- Purpose: to lengthen a folded air duct by 16 or 32 mm at one end. Until needed, it sits pushed right in.
- It nests outside a channel of 0.5 mm film: roof 162 mm, walls 94 and 61 mm, and a 25 mm flange turned outward from the taller wall. The shorter wall must stay uncovered beyond 52 mm from the roof.
- The channel has 3 mm holes in rows 4, 20, 36 and 52 mm from its end: roof 0, ±31.5, ±63 from middle; tall wall 10, 46, 82 from the roof; short wall 10, 22, 44.5; flange 3.5, 17.5 out.
- Push rivets: 2.5 mm shank, legs opening to 3.3 mm, grip 1 to 2 mm. Two rows hold when lengthened.
- The channel tears by hand at 16, 32 and 48 mm, and its short wall also lengthwise, 30 mm from the roof, over the first 48 mm; both must tear together.
- Walls move between 45° and 8° past square.
- 70 °C air, flame-retardant; 5,000 a year.

Reaching 32 mm out with two rivet rows still overlapping takes 32 + 32 = 64 mm of length. A 0.5 mm flame-retardant polycarbonate film brings the stack to 1.0 mm, the least that the rivet grips. It is die-cut flat, and its three folds are set in a warm jig about the same centres as the channel's, so that the two nest.

The holes are 2.6 mm, so legs spread to 3.3 mm catch 0.35 mm on each side. Between 45° and square the layers slide 0.5 × 0.785 = 0.39 mm. I set the wall holes 0.2 mm further from the roof when spread, so they end about as far the other way when square, within the 0.3 mm of play.

Perforations lie on the channel's own tear lines, with 0.7 mm ties between 1.8 mm slots. The short wall stops at 52 mm, so the band has no flange on that side.

The part in FreeCAD (millimetres):

```python
"""End band. Nests outside the strips. Riveted one or two rows further out, it lengthens the duct for a deeper board;
for a shorter one it tears off with them, and what is left after two strips is not needed.
Drawn pushed right in and lying on its roof, with the tall wall on the left spread to 45° and the short one on the right to 52°.
The origin is on the inside face of the channel's roof, in its middle, at the channel's end."""

from math import cos, radians, sin, tan
import FreeCAD as App
import Part
from FreeCAD import Vector

T = 0.5
FOLD_R = 0.5  # the tightest fold; the two layers nest about one centre
ROOF = 162
LEFT_WALL, LEFT_ANGLE, LEFT_FLANGE = 94, 45, 25
RIGHT_ANGLE = 52
WALL_TIE, FLANGE_TIE = 1.5, 4
KNIFE = 0.05  # a knife takes no film out: its cut is drawn as a hairline
STRIP, STRIPS = 16, 3
TEAR_LINES = [(i + 1) * STRIP for i in range(STRIPS)]
STRIP_SPLIT, STRIP_END = 30, 52
PERF_PITCH, PERF_TIE = 2.5, 0.7
NICK = 0.25  # what a tooth's bevel opens
HOLE_EDGE, ROOF_PITCH = 4, 31.5
LEFT_FLANGE_HOLES = [-17.5, -3.5]
LEFT_WALL_HOLES = [-82, -46, -10]
ROOF_HOLES = [i * ROOF_PITCH for i in range(-2, 3)]
RIGHT_WALL_HOLES = [10, 22, 44.5]
BAND_LENGTH = (STRIPS + 1) * STRIP
BAND_HOLE = 2.6  # the rivet's own round hole, behind which its legs spread
SLIP = 0.2  # the band's wall holes stand so far out when open, and as far in when square
GRIP = 2 * T
LEFT_X, LEFT_Z = -ROOF / 2 - LEFT_WALL * cos(radians(LEFT_ANGLE)), LEFT_WALL * sin(radians(LEFT_ANGLE))
Y_AXIS = Vector(0, 1, 0)
left_flange = App.Placement(Vector(LEFT_X, 0, LEFT_Z), App.Rotation())
left_wall = App.Placement(Vector(-ROOF / 2, 0, 0), App.Rotation(Y_AXIS, LEFT_ANGLE))
roof = App.Placement()
right_wall = App.Placement(Vector(ROOF / 2, 0, 0), App.Rotation(Y_AXIS, -RIGHT_ANGLE))
PANELS = [
    (left_flange, -LEFT_FLANGE, 0, LEFT_FLANGE_HOLES, 0),
    (left_wall, -LEFT_WALL, 0, LEFT_WALL_HOLES, -1),
    (roof, -ROOF / 2, ROOF / 2, ROOF_HOLES, 0),
    (right_wall, 0, STRIP_END, RIGHT_WALL_HOLES, 1),
]
CREASES = [(LEFT_ANGLE, FLANGE_TIE), (LEFT_ANGLE, WALL_TIE), (-RIGHT_ANGLE, WALL_TIE)]


def hole_grid(holes, rows, slip):
    return [(x + slip, HOLE_EDGE + row * STRIP) for row in range(rows) for x in holes]


def slits(end, tie):
    """From where to where a crease is cut; both its ends are tied."""
    return [(y + tie, min(y + STRIP, end - tie)) for y in range(0, end, STRIP)]


def teeth(length):
    return int((length - PERF_TIE) / PERF_PITCH)


def tooth_row(middle, length):
    """The middles of the teeth along a perforation."""
    count = teeth(length)
    return [middle + (i - (count - 1) / 2) * PERF_PITCH for i in range(count)]


def tooth(x, y, length, width):
    return Part.makeBox(length, width, 3 * T, Vector(x - length / 2, y - width / 2, -3 * T))


def radii(depth):
    """The three folds' radii, depth behind the inside face."""
    wall, flange = FOLD_R + depth, FOLD_R + GRIP - depth
    return [flange, wall, wall]


def skin(depth):
    """The corners of the band's section, depth behind the inside face."""
    left, right = (depth * tan(radians(angle / 2)) for angle in (LEFT_ANGLE, RIGHT_ANGLE))
    return [
        Vector(LEFT_X - LEFT_FLANGE, 0, LEFT_Z - depth),
        Vector(LEFT_X - left, 0, LEFT_Z - depth),
        Vector(-ROOF / 2 - left, 0, -depth),
        Vector(ROOF / 2 + right, 0, -depth),
        right_wall.multVec(Vector(STRIP_END, 0, -depth)),
    ]


# One layer of film with its folds
corners = skin(T) + skin(2 * T)[::-1]
band = Part.Face(Part.makePolygon(corners + corners[:1])).extrude(Vector(0, BAND_LENGTH, 0))
for depth in (T, 2 * T):
    for corner, radius in zip(skin(depth)[1:], radii(depth)):
        middle = corner + Vector(0, BAND_LENGTH / 2, 0)
        edge = min(band.Edges, key=lambda e: e.CenterOfMass.distanceToPoint(middle))
        band = band.makeFillet(radius, [edge])

# Slits along the middle of each fold
for corner, (angle, tie) in zip(skin(T + T / 2)[1:], CREASES):
    cuts = Part.makeCompound([
        Part.makeBox(KNIFE, far - near, 2 * T, Vector(-KNIFE / 2, near, -T))
        for near, far in slits(BAND_LENGTH, tie)
    ])
    cuts.Placement = App.Placement(corner, App.Rotation(Y_AXIS, angle / 2))
    band = band.cut(cuts)

# Four rows of holes and three perforations across each panel
for face, start, end, holes, way in PANELS:
    rivets = [
        Part.makeCylinder(BAND_HOLE / 2, 3 * T, Vector(x, y, -3 * T))
        for x, y in hole_grid(holes, STRIPS + 1, way * SLIP)
    ]
    perforations = [
        tooth(x, y, PERF_PITCH - PERF_TIE, NICK)
        for y in TEAR_LINES
        for x in tooth_row((start + end) / 2, end - start)
    ]
    cuts = Part.makeCompound(rivets + perforations)
    cuts.Placement = face
    band = band.cut(cuts)

# Lengthwise perforation in the strips of the right wall
perforation = Part.makeCompound([
    tooth(STRIP_SPLIT, y, NICK, PERF_PITCH - PERF_TIE)
    for line in TEAR_LINES
    for y in tooth_row(line - STRIP / 2, STRIP)
])
perforation.Placement = right_wall
band = band.cut(perforation)

result = band
Part.show(result)
```
